Film crews clamp a 0.16 kg action camera on the nose of a quadcopter, between two side frames whose inner faces are 20 mm apart. M3 screws come through each frame at (y, z) = (-202, 39.8) and (-194.5, 39.8), and the frames' top edge is at z 45; the clamp's axis lies across the craft at (-198, 56). Under the mount, between the same frames, the craft's own flight camera tilts up to 48° about an axis at (-209.5, 16). The action camera has two fingers of 7.5 mm radius for gaps of 3.1 mm, takes an M5 screw, and has its centre of mass about 30 mm above the clamp's axis. A landing may load it with 10 g in any direction, the screw is tightened by hand tool after every change of camera, and 800 mounts are needed a year.

At 10 g the camera pulls with 15.7 N, 46 above the M3 screws. Forward, that is 725 N mm over a pitch of 7.5, or about 48 N on each of the four screws. Threads that are loaded and reused like this want metal, so I mill the mount from 6061-T6.

The base is a block 20 wide that fills the space between the frames and ties them together. Its M3 threads are 7.5 deep from each side. Its underside lies at z 36 and slopes up at the front, which clears the flight camera's barrel by about 0.6 at full tilt, so no metal may be added there.

Three prongs, 3 thick with gaps of 3.1, rise to the clamp's axis. The gaps go down to z 45, which is 11 below the axis and leaves 3.5 under the camera's fingers. The prongs widen to 18 at the base, for stiffness fore and aft.

One outer prong has a boss, 11 across and 2.2 thick, so the M5 thread is 5.2 long instead of 3 and no loose nut is needed. The other prongs are bored 5.3. The fork is 17.4 wide over the boss, which suits a screw 18 long.

The part in FreeCAD (millimetres):

```python
"""Action mount. The three-prong fork of an action camera: prongs 3, gaps 3.1, M5 clamp screw."""

import FreeCAD as App
import Part
from FreeCAD import Vector

SIDES = (1, -1)
CHEEK_X = 10
CHEEK_THREAD = 7.5
MOUNT_SCREWS = [(-202, 39.8), (-194.5, 39.8)]
PRONG_T, PRONG_GAP, PRONG_R, PRONG_EYE, MOUNT_TOP, MOUNT_BOSS = 3, 3.1, 7.5, (-198, 56), 45, (11, 2.2)
X = Vector(1, 0, 0)

MOUNT_BASE = [(-206.5, MOUNT_TOP), (-206.5, 42.5), (-202.6, 36), (-190.5, 36), (-188.5, 40), (-188.5, MOUNT_TOP)]
FORK_HALF = 1.5 * PRONG_T + PRONG_GAP


def prong_outline(x):
    y, z = PRONG_EYE
    left, right = Vector(x, y - PRONG_R, z), Vector(x, y + PRONG_R, z)
    arc = Part.Arc(left, Vector(x, y, z + PRONG_R), right).toShape()
    sides = Part.makePolygon([right, Vector(x, *MOUNT_BASE[-1]), Vector(x, *MOUNT_BASE[0]), left])
    return Part.Face(Part.Wire([arc] + sides.Edges))


points = [Vector(-CHEEK_X, y, z) for y, z in MOUNT_BASE]
base = Part.Face(Part.makePolygon(points + points[:1])).extrude(X * (2 * CHEEK_X))
prongs = [
    prong_outline(k * (PRONG_T + PRONG_GAP) - PRONG_T / 2).extrude(X * PRONG_T)
    for k in (-1, 0, 1)
]
boss = Part.makeCylinder(MOUNT_BOSS[0] / 2, MOUNT_BOSS[1], Vector(-FORK_HALF, *PRONG_EYE), -X)
part = base.multiFuse(prongs + [boss]).removeSplitter()

part = part.cut(Part.makeCylinder(2.5, 2 * CHEEK_X + 2, Vector(-CHEEK_X - 1, *PRONG_EYE), X))  # M5
part = part.cut(Part.makeCylinder(2.65, 2 * FORK_HALF, Vector(-FORK_HALF + PRONG_T + 1, *PRONG_EYE), X))

for y, z in MOUNT_SCREWS:
    part = part.cut(Part.makeCylinder(1.25, 2 * CHEEK_X + 2, Vector(-CHEEK_X - 1, y, z), X))
for side in SIDES:
    for y, z in MOUNT_SCREWS:
        part = part.cut(Part.makeCylinder(1.5, CHEEK_THREAD, Vector(side * CHEEK_X, y, z), X * -side))  # M3

result = part
Part.show(result)
```
